In a robot joint, this part carries the motor's stator and centres it on the gear. Take the housing's seat as zero, with the gear in front. The housing has a 142 mm pilot bore in front and a 123 mm bore behind; twelve M5 threads lie on a 132 mm circle from 15°, and a 3 mm pin stands out 2.5 mm at 90°. The gear, up to 8 mm ahead, has a rear recess of 116.4 mm, 1.5 mm deep, and two holes for M3 screws on the 132 mm circle, at 0° and 180°. The stator is 113.94 mm across and 24 mm long, with 104 mm windings standing out 6 mm at both ends. A rear plate holds the rotor's bearing and is centred in this part by a spigot of 104.96 mm, 1.5 mm high; it brings four M3 studs at 56.5 mm radius, from 45°, which enter 5 mm. The gear's screws clamp through this part, against 650 Nm. We need 1,000 a year.

Everything here must run true to one axis, so the sleeve is turned from 6061-T6 tube. A 6 mm flange lies between gear and housing. Twelve M5 screws at about 9.4 kN hold 12 × 9.4 kN × 0.12 × 0.066 m ≈ 890 Nm by friction, above the 650 Nm asked.

A spigot of 116.37 mm, 1.2 mm high, enters the gear's recess with 0.03 mm of play. The stator's bore is 114 mm, which leaves a thin gap for glue, and the wall beside it is 4 mm.

At the rear the bore narrows to 105 mm. That makes a shoulder for the stator, clears the windings, centres the rear plate's spigot with 0.04 mm of play, and gives 8 mm of depth for the blind M3 threads. Two M3 threads in the flange let keeper screws hold gear and sleeve together before they enter the housing. A 3.2 mm hole drops over the pin.

The model, in build123d:

```python
"""Sleeve 32. Carries the stator and centres the gear on its spigot; its flange lies between the gear's brim and the seat in the housing."""

import math
from dataclasses import dataclass
from build123d import *

PITCH = {2: 0.4, 2.5: 0.45, 3: 0.5, 4: 0.7, 5: 0.8, 6: 1, 8: 1.25}
CLEAR = {2: 2.4, 2.5: 2.9, 3: 3.4, 4: 4.5, 5: 5.5, 6: 6.6, 8: 9}
LEAD_IN = 0.4
SLIP = 0.04
MILLED_SLIP = 0.1
HUB_PLAY = 0.03


@dataclass(frozen=True)
class Drive:
    size: int  # hat-type strain wave gear unit with crossed roller bearing
    ratio: int
    gear_d: float
    gear_len: float
    ring_len: float
    brim: float
    gear_pcd: float
    gear_screws: int
    spline_d: float
    spline_pcd: float
    spline_holes: int
    teeth_d: float
    wave_len: float
    key: tuple  # the wave generator's parallel key: width and height, length, depth in the shaft, depth in the hub
    screw: float
    gear_screw_len: int
    link_screw_len: int
    flange_screw_len: int
    keeper: tuple  # two screws that keep gear and sleeve together as a cartridge: thread, length
    dowel: tuple
    cord: float
    motor_d: float  # frameless motor
    motor_len: float
    winding_d: float
    winding_len: float
    rotor_d: float
    rotor_bore: float
    bearing: tuple  # name, bore, outside, width
    seal: tuple  # outside, width
    shaft_bore: float
    square: float
    tube: tuple  # outside, bore, its two turned ends
    tube_bearing: tuple  # name, bore, outside, width
    sleeve_d: float
    sleeve_flange: float
    plate_t: float
    brake_d: float
    brake_len: float
    brake_screw: tuple
    pillar: tuple  # thread, length, radius of their circle
    stud: int
    reader_d: float
    disc_d: float
    flange_t: float
    spigot: tuple  # diameter, height
    web: float
    barrel_d: float
    mouth: float
    band: float
    lead_d: float
    guard: tuple  # harness guard in the link: diameter, length of its screws
    grams: tuple  # gear unit, stator, rotor, brake
    rating: tuple  # motor N m, brake N m, motor peak A

    z_brim = property(lambda d: d.sleeve_flange)
    z_ring = property(lambda d: d.sleeve_flange + d.ring_len)
    z_spline = property(lambda d: d.sleeve_flange + d.gear_len)
    z_wave = property(lambda d: d.z_spline - 0.5 - d.wave_len)
    z_face = property(lambda d: d.z_spline + d.flange_t)
    z_nose = property(lambda d: d.z_face + d.spigot[1])
    z_skirt = property(lambda d: d.mouth + SEAM_GAP + d.band)
    z_seat = property(lambda d: d.z_face + d.web)
    z_floor = property(lambda d: d.z_seat + 1.5)
    z_guard = property(lambda d: d.z_seat + d.screw + 0.5 + GUARD_FLOOR)
    z_stack = property(lambda d: d.z_brim - 3 - d.winding_len)
    z_stack_end = property(lambda d: d.z_brim - 3 - d.motor_len + d.winding_len)
    z_back = property(lambda d: d.z_brim - 5 - d.motor_len)
    z_brake = property(lambda d: d.z_back - d.plate_t)
    z_pillar = property(lambda d: d.z_brake - d.pillar[1])
    z_reader = property(lambda d: d.z_pillar - READER_SINK)
    z_track = property(lambda d: d.z_reader + BOARD_T + READING_GAP)
    z_shaft_end = property(lambda d: d.z_track + ENCODER_T + 0.4)
    z_rear = property(lambda d: d.z_pillar - ENCODER_PLATE_T)
    z_tube = property(lambda d: d.z_spline + d.bearing[3] + WASHER_GAP)
    ring_d = property(lambda d: d.tube_bearing[2] + 7)
    guide_r = property(lambda d: d.tube_bearing[2] / 2 + 3.5)
    dowel_in = property(lambda d: (d.dowel[1] - d.flange_t) / 2)  # into the circular spline, and as far into the link
    slot_depth = property(lambda d: d.dowel_in + 0.5)
    spigot_play = property(lambda d: MILLED_SLIP if d.size > 20 else SLIP)  # the upper arm's pilots are milled, the other links' bored
    guard_r = property(lambda d: d.spline_pcd / 2 - 1.5)
    disc_bore = property(lambda d: d.square - 0.4)
    tube_tight = property(lambda d: round(d.tube[2] / 300, 2))  # in the output flange, with retaining compound
    shaft_d = property(lambda d: d.bearing[1])
    wave_bore = property(lambda d: d.shaft_d + 2)
    lead_r = property(lambda d: d.winding_d / 2 - d.lead_d / 2 - 0.5)
    collar = property(lambda d: d.gear_screw_len - d.z_ring + 3 * PITCH[d.screw] + 4)
    keeper_sink = property(lambda d: d.z_ring - 0.7 - d.keeper[1])
    brake_sink = property(lambda d: d.brake_len + d.plate_t - 0.3 - d.brake_screw[1])


SEAM_GAP, BOARD_T = 0.5, 1.6
LARGE_KEY = (3, 8, 1.8, 1.4)
SIZE32 = Drive(
    size=32, ratio=160, gear_d=142, gear_len=42, ring_len=28, brim=3.5, gear_pcd=132, gear_screws=12, spline_d=110, spline_pcd=100, spline_holes=16,
    teeth_d=81, wave_len=13, key=LARGE_KEY, screw=5, gear_screw_len=45, link_screw_len=30, flange_screw_len=16, keeper=(3, 30), dowel=(5, 20), cord=1.5,
    motor_d=114, motor_len=36, winding_d=104, winding_len=6, rotor_d=72, rotor_bore=52, bearing=("6807", 35, 47, 7), seal=(52, 5), shaft_bore=25,
    square=31, tube=(22, 18, 21), tube_bearing=("6705", 25, 32, 4), sleeve_d=122, sleeve_flange=6, plate_t=5, brake_d=88, brake_len=21, brake_screw=(3, 20), pillar=(3, 30, 56.5), stud=10,
    reader_d=68, disc_d=52, flange_t=10, spigot=(70, 7), web=10, barrel_d=154, mouth=24, band=12, lead_d=6, guard=(109, 10),
    grams=(3100, 1100, 330, 720), rating=(2.9, 4, 25))
WASHER_GAP = 1
GEAR_PILOT = 1.2
SEAT_DOWEL = (3, 8)
ENCODER_T = 3
READING_GAP = 0.6
ENCODER_PLATE_T = 6
READER_SINK = 1.5
GUARD_FLOOR = 2


def polar(r, angle):
    return r * math.cos(math.radians(angle)), r * math.sin(math.radians(angle))


def circle_of(r, z, angles, down=False):
    """Places on a bolt circle; their z points out of the face that they lie on."""
    return [Pos(*polar(r, a), z) * Rot(180 * down, 0, 0) for a in angles]


def spaced(count, start=0.0):
    return [start + 360 * k / count for k in range(count)]


def eased(points, size=LEAD_IN):
    """A turned outline (r, z), counter-clockwise, with a chamfer on each square outside corner."""
    out = []
    for a, b, c in zip(points[-1:] + points, points, points[1:] + points[:1]):
        u, v = Vector(*b) - Vector(*a), Vector(*c) - Vector(*b)
        leg = min(size, 0.4 * u.length, 0.4 * v.length)
        if b[0] > 0 and u.normalized().cross(v.normalized()).Z > 0.99 and leg >= 0.2:
            out += [tuple(Vector(*b) - u.normalized() * leg)[:2], tuple(Vector(*b) + v.normalized() * leg)[:2]]
        else:
            out.append(b)
    return out


def half_section(points):
    with BuildSketch(Plane.XZ) as sketch:
        with BuildLine():
            Polyline(points, close=True)
        make_face()
    return sketch.sketch


def turned(points):
    with BuildPart() as part:
        revolve(half_section(points), Axis.Z)
    return part.part


@dataclass
class Holes:
    """Like holes. kind: "drill", "ream", "tap" (d is the thread) or "flat" (a counterbore or spot face, cut from `above` over its place)."""
    places: list
    kind: str
    d: float
    depth: float
    blind: bool = False
    above: float = 0.0

    core_d = property(lambda h: round(h.d - PITCH[h.d], 2) if h.kind == "tap" else round(h.d - 0.2, 1) if h.kind == "ream" else h.d)
    core_depth = property(lambda h: h.depth + (2 * PITCH[h.d] if h.kind == "tap" else 0.8 if h.kind == "ream" else 0))


def drill(*patterns):
    """Takes the holes out of the piece that is being built."""
    for h in patterns:
        outline = [(0, h.above), (0, -h.depth), (h.d / 2, -h.depth), (h.d / 2, h.above)]
        if h.blind and h.kind != "flat":
            outline[1:2] = [(0, -h.core_depth - 0.18 * h.core_d), (h.core_d / 2, -h.core_depth), (h.core_d / 2, -h.depth)]
        tool = turned(outline)
        add([place * tool for place in h.places], mode=Mode.SUBTRACT)


def gear_angles(d):
    return spaced(d.gear_screws, 180 / d.gear_screws)


KEEPER_ANGLES = (0, 180)
SEAT_DOWEL_ANGLE = 90
PILLAR_ANGLES = spaced(4, 45)


def sleeve_outline(d):
    flange, outside, seat, throat = d.gear_d / 2 - 0.2, d.sleeve_d / 2, d.motor_d / 2, (d.winding_d + 1) / 2
    pilot, top = seat + GEAR_PILOT - HUB_PLAY / 2, d.z_brim + GEAR_PILOT
    return eased([(throat, d.z_back), (outside, d.z_back), (outside, 0), (flange, 0), (flange, d.z_brim), (pilot, d.z_brim), (pilot, top), (seat, top), (seat, d.z_stack_end), (throat, d.z_stack_end)], 0.3)


def sleeve_holes(d):
    return [Holes(circle_of(d.gear_pcd / 2, 0, gear_angles(d), True), "drill", CLEAR[d.screw], d.sleeve_flange),
            Holes(circle_of(d.gear_pcd / 2, 0, KEEPER_ANGLES, True), "tap", d.keeper[0], d.sleeve_flange),
            Holes(circle_of(d.gear_pcd / 2, 0, [SEAT_DOWEL_ANGLE], True), "drill", SEAT_DOWEL[0] + 0.2, d.sleeve_flange),
            Holes(circle_of(d.pillar[2], d.z_back, PILLAR_ANGLES, True), "tap", d.pillar[0], d.stud - d.plate_t + 0.8, blind=True)]


d = SIZE32

with BuildPart() as sleeve:
    revolve(half_section(sleeve_outline(d)), Axis.Z)
    drill(*sleeve_holes(d))

result = sleeve.part
```
